Design the second compound gear of a hobby servo. Its pin stands on a dome over the motor pinion, and the gear must reach down around that dome. Heights in mm above the deck.

- Pin: 1.5 across. The dome is 6.4 across up to 3.3, then a 3.6 boss up to 6.2, on which the gear rests. A boss of the cover ends at 12.4.
- Driver: 10 teeth, module 0.3, 25°, shifted out 0.3 module and 0.1 module thicker, 9 from the pin, heights 1.4 to 4.1. Below it a wheel of 7.5 radius has its top at 1.4.
- Driven wheel: 28 teeth, module 0.5, 25°, shifted in 0.3 module and 0.2 module thinner, on the same axis as the driver, heights 9 to 12.3. Under it, from 4.1 to 9, stands its own pinion of 3.4 radius.

Ratios are 5 in and 3.5 out; forces at stall are 9 and 26 N. It runs at 560 rpm, at up to 60 °C. 100,000 a year.

The two meshes lie far apart in height with a dome between, so the wheel hangs on a bell. The bell is 9.6 mm across with a 1.1 mm wall and clears the dome by about 0.5 mm all round. Inside it a short hub comes down to the boss, which gives a 6 mm bore on the pin against tilting.

The wheel has 50 teeth and a 2 mm face, 0.35 mm above the wheel below it. The pinion has 8 teeth. At 25° undercut starts below 11 teeth, so it is shifted out by 0.3 module and thickened by 0.2. Its root sees 26 / (3.3 x 0.5 x 0.35) = 45 MPa. The gear is of acetal homopolymer, which yields near 70 at room temperature but only near 50 at 60 °C. The reserve shrinks when hot, to 50 / 45 = 1.1 at stall. That is thin, so first mouldings must be stalled repeatedly at 60 °C before the gear is released.

The wheel's teeth are eased by 0.015 mm for heat. The gear is moulded with the gate across the bore, which is then reamed to 1.53 mm. The pinion's top tips are chamfered to enter mesh.

CAD program (CadQuery, mm):

```python
"""Second gear. Its wheel hangs on a bell that covers the dome of the deck.

Origin on the axis, in the wheel's underside, 1.75 above the deck. The constants in _Z count from the base of the case, 24.6 below the deck.
"""

from math import acos, cos, pi, radians, sin, tan
import cadquery as cq

EDGE_R = 0.5
DRAFT = 0.6
ROOT_R = 0.3
GEAR_PLAY = 0.03
END_PLAY = 0.1
LEAD_IN = 0.3
MESH_2 = (0.3, 10, 50, 25, 0.3, 0.1)
MESH_3 = (0.5, 8, 28, 25, 0.3, 0.2)
BACKLASH = 0.03  # in each mesh, half from each gear
WHEEL_2_EASE = 0.015


def centres(mesh):
    return mesh[0] * (mesh[1] + mesh[2]) / 2


def wheel_tip_r(mesh):
    return mesh[0] * (mesh[2] / 2 + 1 - mesh[4])


PIN_D = 1.5
PIN_LEAD_IN = 0.2
THRUST_Z = 25
DOME_BOSS_Z = 30.8
SHORT_BOSS_Z = 37
GEAR_BORE, GEARS_TOP_Z, WHEEL_GAP = PIN_D + GEAR_PLAY, SHORT_BOSS_Z - END_PLAY, 0.35
GEAR_1_Z, GEAR_1_FACE = THRUST_Z + END_PLAY, 0.9
GEAR_2_Z, GEAR_2_FACE, GEAR_2_HUB_D = GEAR_1_Z + GEAR_1_FACE + WHEEL_GAP, 2, 3.4
GEAR_3_FACE = 3.3
BELL_D, BELL_H, BELL_WALL = 9.6, GEARS_TOP_Z - GEAR_3_FACE - WHEEL_GAP - GEAR_2_Z, 1.1


def polar(r, angle):
    return r * cos(angle), r * sin(angle)


def lean(height):
    """What the draft takes from one side over a height."""
    return height * tan(radians(DRAFT))


def turned(points):
    """Revolves a half section of (radius, z) about the axis. A third number rounds that corner."""
    section = cq.Sketch().polygon([point[:2] for point in points + points[:1]])
    for r, z, rounding in [point for point in points if len(point) == 3]:
        section = section.vertices(cq.NearestToPointSelector((r, z, 0))).fillet(rounding).reset()
    return cq.Workplane("XZ").placeSketch(section).revolve(360, (0, 0, 0), (0, 1, 0))


def gear_outline(module, teeth, pressure_angle, shift, thicker, z, turn=0):
    """Involute teeth with rounded roots; one tooth points along +x before the outline is turned."""
    pressure = radians(pressure_angle)
    pitch_r = module * teeth / 2
    base_r, tip_r, root_r = pitch_r * cos(pressure), pitch_r + module * (1 + shift), pitch_r - module * (1.25 - shift)
    foot_r = max(base_r, root_r + 0.35 * module)
    thickness = pi / 2 + 2 * shift * tan(pressure) + thicker - BACKLASH / module / 2
    radii = [foot_r + (tip_r - foot_r) * (k / 4) ** 1.5 for k in range(5)]
    flank = [(r, thickness / teeth + tan(pressure) - pressure - tan(acos(base_r / r)) + acos(base_r / r)) for r in radii]
    step = 2 * pi / teeth
    outline = cq.Workplane("XY", origin=(0, 0, z)).moveTo(*polar(foot_r, radians(turn) - flank[0][1]))
    for k in range(teeth):
        middle = k * step + radians(turn)
        rising = [polar(r, middle - half) for r, half in flank]
        falling = [polar(r, middle + half) for r, half in reversed(flank)]
        outline = (
            outline.spline(rising[1:], includeCurrent=True)
            .threePointArc(polar(tip_r, middle), falling[0])
            .spline(falling[1:], includeCurrent=True)
            .threePointArc(polar(root_r, middle + step / 2), polar(foot_r, middle + step - flank[0][1]))
        )
    return outline.close()


def pinion_outline(mesh, z):
    """It has a gap along +x if its wheel has a tooth along -x."""
    module, teeth, wheel_teeth, angle, shift, thicker = mesh
    return gear_outline(module, teeth, angle, shift, thicker, z, 0 if wheel_teeth % 2 else 180 / teeth)


def wheel_outline(mesh, z, ease=0):
    module, _, teeth, angle, shift, thicker = mesh
    return gear_outline(module, teeth, angle, -shift - ease / module, -thicker - ease / module, z)


def pinion_lead_in(mesh, end_z):
    """Chamfers the tips at the upper end of a pinion that slides into mesh."""
    tip_r = centres(mesh) - wheel_tip_r(mesh) + 2 * mesh[0]
    return turned([(tip_r + LEAD_IN, end_z - 2 * LEAD_IN), (tip_r + LEAD_IN, end_z), (tip_r - LEAD_IN, end_z)])


def gear_bore(d, mouth_z, top):
    """The bore with a lead-in at its mouth."""
    return turned([(0, mouth_z), (d / 2 + PIN_LEAD_IN, mouth_z), (d / 2, mouth_z + PIN_LEAD_IN), (d / 2, top), (0, top)])


top, hub_z, roof_z = GEARS_TOP_Z - GEAR_2_Z, DOME_BOSS_Z + END_PLAY - GEAR_2_Z, BELL_H - BELL_WALL
inner_r = BELL_D / 2 - BELL_WALL

wheel = wheel_outline(MESH_2, 0, WHEEL_2_EASE).extrude(GEAR_2_FACE)
bell = turned([(0, 0), (BELL_D / 2 + EDGE_R, 0), (BELL_D / 2 + EDGE_R, GEAR_2_FACE), (BELL_D / 2, GEAR_2_FACE, ROOT_R),
               (BELL_D / 2 - lean(BELL_H), BELL_H, EDGE_R), (0, BELL_H)])
pinion = pinion_outline(MESH_3, BELL_H).extrude(top - BELL_H)
hollow = turned([(0, 0), (inner_r, 0), (inner_r - lean(BELL_H), roof_z, ROOT_R), (GEAR_2_HUB_D / 2 + lean(BELL_H), roof_z, ROOT_R),
                 (GEAR_2_HUB_D / 2, hub_z), (0, hub_z)])

result = (
    wheel.union(bell)
    .union(pinion)
    .cut(pinion_lead_in(MESH_3, top))
    .cut(hollow)
    .cut(gear_bore(GEAR_BORE, hub_z, top))
)
```
